- The visible end of an artificial finger, from the middle joint to the tip.
- Datum: middle joint axis; p toward the palm, f toward the tip. The tip ends at f 44.
- Metal lug inside: 9.6 wide at the joint. This piece sits on its sloping shoulder, which runs from p -4.8, f 5.1 to p 5.6, f 9.95. Out of the shoulder stands a tongue 4 thick and 4.8 wide, with round ends centred on p -2.35, f 5.2 and p 2, f 23; the corner on its palm side is rounded to 1.6. It has M1.6 threads at p -1.2, f 10 and p 2, f 23.
- Rubber pad: its seat starts at p 6, f 22 and leans 20 degrees toward the palm. The pad's lower end is bevelled underneath, 1.8 high and 3.5 long, which leaves an edge 0.8 thick. Its key is 3 wide, 4.6 deep and 6.6 long, starting 10.4 along the seat. A 1.7 mm tapping screw crosses the key 14.4 along and 2.7 deep.
- Loads: about 20 N on the pad's far end, and 26 N from the side when the thumb presses on it.
- Neighbouring fingers stand about 20 apart.
- The segment below holds the joint between two ears, rounded to 5 about the joint axis. They stand from 5 to 8 on either side of the middle, and this piece must clear them as it bends.
- 500 a year. It is handled and seen all day.

The metal lug carries the joint, so this piece only has to hold the pad and look like a fingertip. I print it in PA12, tumble it and lacquer it black. At 500 a year a mould with a deep, narrow core for the tongue doesn't pay.

The shell is 14.4 mm wide near the joint and about 11 mm at the tip. The tongue's pocket is 4.3 mm wide, 0.3 more than the tongue, because printed faces vary. Two screws from one side pull the tongue against the near wall, so that this play can't be felt. Their heads lie in deep counterbores.

The pad sits on a flat seat, with a ramp at its lower end, over which the rubber thins to 0.8 mm. Nothing covers that edge. A pocket takes its key, and the screw passes through the key and bites into a 1.3 mm hole in the far wall, so a worn pad can be changed. A shallow hollow with a fine seam lies on the palm side, below the pad.

CAD program (CadQuery, mm):

```python
"""Outer segment. u and w are the brief's p and f, from the same joint axis; v runs across the finger. X = v, Y = -u, Z = w."""

import math
import cadquery as cq

PRINT_PLAY = 0.3
CHEEK = 8.8
SEAT_LINE = ((-7.8, -6), (-5.1, 4.95), (7, 10.6))  # where the outer segment's shell sits on its lug
TONGUE_FOOT, TONGUE_TOP, TONGUE_R, TONGUE_T = (-2.35, 5.2), (2, 23), 2.4, 4
SIDE_SCREWS, SIDE_SCREW_SEAT = [(-1.2, 10), TONGUE_TOP], 4.2  # the lower one lies 3 nearer the back, on the tongue
SCOOP, SCOOP_R, SCOOP_SEAM = ((3.9, 8), (7.1, 17.5)), 20, (0.5, 0.3)  # the arched hollow above the middle joint: its floor, its radius, and the seam in it, wide and deep
TIP_ROWS = [(19, 7, -6.3, 6.4), (23, 6.8, -5, 8.8), (26.4, 6.6, -2.6, 10.6), (28, 6.1, -0.5, 11.4), (33, 6, 1.7, 13.4), (37, 5.8, 3.7, 14.8), (44, 5.7, 7, 16.6)]  # w, half width, back, palm side; the step stands for a third joint
TIP_BASE = [(-2.5, 7, -8.3, 4.5), (9, 7.2, -7.4, 5.2), (15.5, 7, -6.7, 7)]
PAD_AT, PAD_LEAN, PAD_SCREW, PAD_SCREW_SEAT = (6, 22), 20, (-2.7, 14.4), 3
PAD_RAMP = (1.8, 3.5)
PAD_KEY = (10.4, 17, 4.6, 3)  # from, to, deep, wide
SIDE = cq.Plane((0, 0, 0), (0, -1, 0), (-1, 0, 0))  # sketches in (u, w)


def section(z, x0, x1, y0, y1, mid, n):
    """The outline across Z at z: x0 to x1 wide at height mid, y0 to y1 high. n: 2 an ellipse, 3 full, 6 nearly square, above and below."""
    x, half, edges = (x0 + x1) / 2, (x1 - x0) / 2, []
    for high, power in zip((y1 - mid, y0 - mid), n):
        turns = [k * math.pi / 400 for k in range(401)]
        rise = [abs(math.sin(t)) ** (2 / power) if 0 < k < 400 else 0 for k, t in enumerate(turns)]
        fine = [(x + half * math.copysign(abs(math.cos(t)) ** (2 / power), math.cos(t)), mid + high * r) for t, r in zip(turns, rise)]
        run = [0]
        for a, b in zip(fine, fine[1:]):
            run.append(run[-1] + math.dist(a, b))
        points, i = [fine[0]], 0
        for k in range(1, 12):
            s = run[-1] * k / 12
            while run[i + 1] <= s:
                i += 1
            t = (s - run[i]) / (run[i + 1] - run[i])
            points.append(tuple(p + (q - p) * t for p, q in zip(fine[i], fine[i + 1])))
        points.append(fine[-1])
        ways = [cq.Vector(0, math.copysign(run[-1] / 12, way * high), 0) for way in (1, -1)]
        edges.append(cq.Edge.makeSpline([cq.Vector(*p, z) for p in points], tangents=ways, parameters=[float(k) for k in range(13)], scale=False))
    return cq.Wire.assembleEdges(edges)


def domed(before, row, depth):
    """Rows that close the last one in a dome, which leans as the body does."""
    z, x0, x1, y0, y1, mid = row
    x, lean, rows = (x0 + x1) / 2, (mid - before[5]) / (z - before[0]), []
    for f in (0.97, 0.93, 0.87, 0.8, 0.7, 0.6, 0.5, 0.4, 0.3, 0.2, 0.12):
        short = depth * (1 - math.sqrt(1 - f * f))
        centre = mid - lean * short
        rows.append((z - short, x + (x0 - x) * f, x + (x1 - x) * f, centre + (y0 - mid) * f, centre + (y1 - mid) * f, centre))
    return rows


def even(rows, count):
    """Rows at even steps, on curves that pass through the given ones and never overshoot them."""
    steps = [math.hypot(b[0] - a[0], max(abs(v - u) for u, v in zip(a[1:5], b[1:5]))) for a, b in zip(rows, rows[1:])]
    rates = [[(v - u) / h for u, v in zip(a, b)] for a, b, h in zip(rows, rows[1:], steps)]
    slopes = [rates[0], *([2 * p * q / (p + q) if p * q > 0 else 0 for p, q in zip(a, b)] for a, b in zip(rates, rates[1:])), rates[-1]]
    out = []
    for i in range(count):
        s, k = i * sum(steps) / (count - 1), 0
        while k < len(steps) - 1 and s > steps[k]:
            s, k = s - steps[k], k + 1
        t, h = s / steps[k], steps[k]
        out.append([(1 + 2 * t) * (1 - t) ** 2 * a + t * (1 - t) ** 2 * h * p + t * t * (3 - 2 * t) * b + t * t * (t - 1) * h * q for a, b, p, q in zip(rows[k], rows[k + 1], slopes[k], slopes[k + 1])])
    return out


def body(rows, n, dome, count):
    """A smooth solid along Z through rows (z, x0, x1, y0, y1, y of the widest line), closed by a dome."""
    rows = rows[:-1] + domed(*rows[-2:], dome)
    return cq.Solid.makeLoft([section(*r, n) for r in even(rows, count)])


def digit_rows(rows):
    """Rows of a digit, from (w, half width, u of the back, u of the palm side)."""
    return [(w, -half, half, -palm, -back, -(back + palm) / 2) for w, half, back, palm in rows]


# seat on the lug; a skirt stays behind the joint
seat = (
    cq.Workplane(SIDE)
    .polyline([*SEAT_LINE, (12, SEAT_LINE[-1][1]), (12, SEAT_LINE[0][1])])
    .close()
    .extrude(CHEEK, both=True)
)

# the screws draw the tongue against the near wall of its pocket
du, dw = TONGUE_TOP[0] - TONGUE_FOOT[0], TONGUE_TOP[1] - TONGUE_FOOT[1]
tongue_width = 2 * (TONGUE_R + 0.2)
tongue = (
    cq.Workplane(SIDE)
    .workplane(offset=-TONGUE_T / 2)
    .moveTo(TONGUE_FOOT[0] + du / 2, TONGUE_FOOT[1] + dw / 2)
    .slot2D(math.hypot(du, dw) + tongue_width, tongue_width, math.degrees(math.atan2(dw, du)))
    .extrude(TONGUE_T + PRINT_PLAY)
    .polyline([(0, 6), (3.4, 8), (3.4, 9), (1, 12)])
    .close()
    .extrude(TONGUE_T + PRINT_PLAY)
)

# the seat and the key's pocket on which a pad sits
pad = cq.Workplane(SIDE).transformed(rotate=(0, 0, -PAD_LEAN), offset=(*PAD_AT, 0))
pad_room = (
    pad.polyline([(0, PAD_RAMP[1]), (PAD_RAMP[0], 0), (10, 0), (10, 30), (0, 30)])
    .close()
    .extrude(12, both=True)
)
pad_key = (
    pad.moveTo(-(PAD_KEY[2] + 0.1) / 2, (PAD_KEY[0] + PAD_KEY[1]) / 2)
    .rect(PAD_KEY[2] + 0.1, PAD_KEY[1] - PAD_KEY[0] + 0.1)
    .extrude((PAD_KEY[3] + 0.1) / 2, both=True)
)

(u0, w0), (u1, w1) = SCOOP
scoop = (
    cq.Workplane(cq.Plane((0, -u0, w0), (1, 0, 0), (0, u0 - u1, w1 - w0)))
    .moveTo(0, -SCOOP_R)
    .circle(SCOOP_R)
    .extrude(math.dist(*SCOOP))
    .moveTo(0, 0)
    .rect(SCOOP_SEAM[0], 2 * SCOOP_SEAM[1])
    .extrude(math.dist(*SCOOP))
)

screw = pad.plane.toWorldCoords(PAD_SCREW)
shell = (
    cq.Workplane(obj=body(digit_rows(TIP_BASE + TIP_ROWS), (2.7, 2.6), dome=6, count=36))
    .cut(seat)
    .cut(tongue)
    .cut(pad_room)
    .cut(pad_key)
    .cut(scoop)
    .copyWorkplane(cq.Workplane("YZ", origin=(CHEEK, 0, 0)))
    .pushPoints([(-u, w) for u, w in SIDE_SCREWS])
    .cboreHole(1.8, 3.6, CHEEK - SIDE_SCREW_SEAT, depth=CHEEK + TONGUE_T / 2 + 0.6)
    .pushPoints([(screw.y, screw.z)])
    .cboreHole(1.8, 3.6, CHEEK - PAD_SCREW_SEAT, depth=CHEEK)
    .pushPoints([(screw.y, screw.z)])
    .hole(1.3, 2 * CHEEK)
)

result = shell
```
